A cabinet door comes off when its sprung upper hinge pin is pulled down. The pin needs a lower guide, which is also the seat for its spring. Datum: the pin's axis, at a level 24 mm below the outer face of the door's top flange.
- The door's steel skin is 6 mm from the axis, on one side only.
- Pin: 4.2 mm in diameter, sliding 6 mm. Its head, 7 mm across and 6 mm long, stops against the guide from below, at the datum level.
- A spring and an 8 mm sleeve round it stand on top of the guide, 1 mm above the datum level.
- At the end of travel a hand may pull 50 N through the sleeve.
- It is painted with the door, and 3,000 are needed a year.

A small angle gives a seat and a face to weld to the door, with one bend and no tool. It is laser cut from 1 mm DC01, which puts the spring's seat exactly 1 mm above the head's stop.

The shelf reaches 12 mm from the door's skin, so the pin's axis lies midway, and it is 14 mm wide to carry the 8 mm sleeve all round. A 50 N pull acts 5.5 mm from the middle of the upright leg: 50 × 5.5 over a section modulus of 2.33 mm³ is 118 MPa, below the 140 MPa at which soft DC01 may yield.

The leg is 23 mm high and lies flat on the skin for spot welds. Its free face is 5 mm from the axis, so the pin's head passes it with 1.5 mm to spare. The hole is 4.5 mm, which lets the pin slide.

The model, in FreeCAD:

```python
"""Pin guide."""

import math

import FreeCAD as App
import Part
from FreeCAD import Vector

SHEET, DOOR_T = 1, 1.5  # every bend has one thickness as its inner radius
PROUD = 2
HINGE_Y = 5.5
PIN_HOLE = 4.5

reach = HINGE_Y + PROUD - DOOR_T
bend_y, bend_z = 2 * SHEET - reach, -SHEET  # centre of the bend


def on_bend(radius, angle):
    """Point on the bend, at an angle in degrees from +y towards +z."""
    a = math.radians(angle)
    return Vector(-7, bend_y + radius * math.cos(a), bend_z + radius * math.sin(a))


# Section of the bent sheet
outer = [on_bend(2 * SHEET, a) for a in (180, 135, 90)]
inner = [on_bend(SHEET, a) for a in (90, 135, 180)]
section = Part.Wire([
    Part.LineSegment(Vector(-7, -reach, -22), outer[0]).toShape(),
    Part.Arc(*outer).toShape(),
    Part.LineSegment(outer[2], Vector(-7, 6, SHEET)).toShape(),
    Part.LineSegment(Vector(-7, 6, SHEET), Vector(-7, 6, 0)).toShape(),
    Part.LineSegment(Vector(-7, 6, 0), inner[0]).toShape(),
    Part.Arc(*inner).toShape(),
    Part.LineSegment(inner[2], Vector(-7, SHEET - reach, -22)).toShape(),
    Part.LineSegment(Vector(-7, SHEET - reach, -22), Vector(-7, -reach, -22)).toShape(),
])
guide = Part.Face(section).extrude(Vector(14, 0, 0))
guide = guide.cut(Part.makeCylinder(PIN_HOLE / 2, SHEET + 2, Vector(0, 0, -1)))

result = guide
Part.show(result)
```
